A motor's front bearing must not move backward out of its hub. Design the piece that holds its outer ring.

Datum: the rear face of that ring, on the shaft axis. The bearing is 52 mm outside; its inner ring, 33.6 mm across, turns with the shaft. The hub's end face lies 0.2 mm in front of the datum and has four 4.5 mm through holes on a 67 mm circle, 90° apart. M4 screws enter from the front only, and their tips reach 4 mm behind the datum. A wheel spins 7.5 mm behind the datum, so nobody can reach in from there once the shaft is assembled.

The surrounding housing leaves 85 mm diameter. Axial load is 275 N rearward, in a warm, dry, greasy space. 4,000 a year.

With no access from behind, the piece has to be its own nut. I use a flat S235 plate, 4.76 mm thick, laser-cut with four M4 threads. The screws engage 4 mm and end inside the plate, leaving 2.7 mm to the wheel.

The 45 mm bore covers the outer 3.5 mm of the bearing's radius and clears the turning inner ring by 5.7 mm. The outline is a 62 mm disc with four ears, 13 mm wide and 80 mm across the tips, which stays inside the housing. R3 fillets join ears and disc.

Each screw carries 275 / 4 = 69 N. Over a 9.5 mm lever, on the 9 × 4.76 mm left beside the screw hole, that bends an ear to under 20 MPa; the clamping load comes on top, and is far larger. The usual 3 N m for M4 pulls about 4 kN, which is 1,100 MPa by the same sum: S235 yields at 235 MPa, so the ears would bend for good. Tighten the screws to 0.4 N m only, with thread-locking compound. That gives about 500 N each and 140 MPa, and the four still press on the ring with 2,000 N against the load's 275 N. The plate bears on the ring alone, as the hub stops 0.2 mm short.

CAD program (build123d, mm):

```python
"""Bearing keeper."""

import functools
import math
from build123d import *

FRONT_SHOULDER_D = 45
KEEPER_CIRCLE = 67
KEEPER_SCREWS = 4
KEEPER_T, KEEPER_D, KEEPER_EAR, KEEPER_R = 4.76, 62, 13, 3


@functools.cache
def keeper_outline():
    with BuildSketch() as flat:
        Circle(KEEPER_D / 2)
        for angle in (0, 90):
            SlotCenterToCenter(KEEPER_CIRCLE, KEEPER_EAR, rotation=angle)
        fillet([v for v in flat.vertices() if abs(math.hypot(v.X, v.Y) - KEEPER_D / 2) < 0.01], KEEPER_R)
    return flat.sketch.faces()[0]


with BuildPart() as keeper:
    extrude(keeper_outline(), KEEPER_T, dir=(0, 0, 1))
    Hole(FRONT_SHOULDER_D / 2)
    with PolarLocations(KEEPER_CIRCLE / 2, KEEPER_SCREWS):
        Hole(2)  # M4

result = keeper.part
```
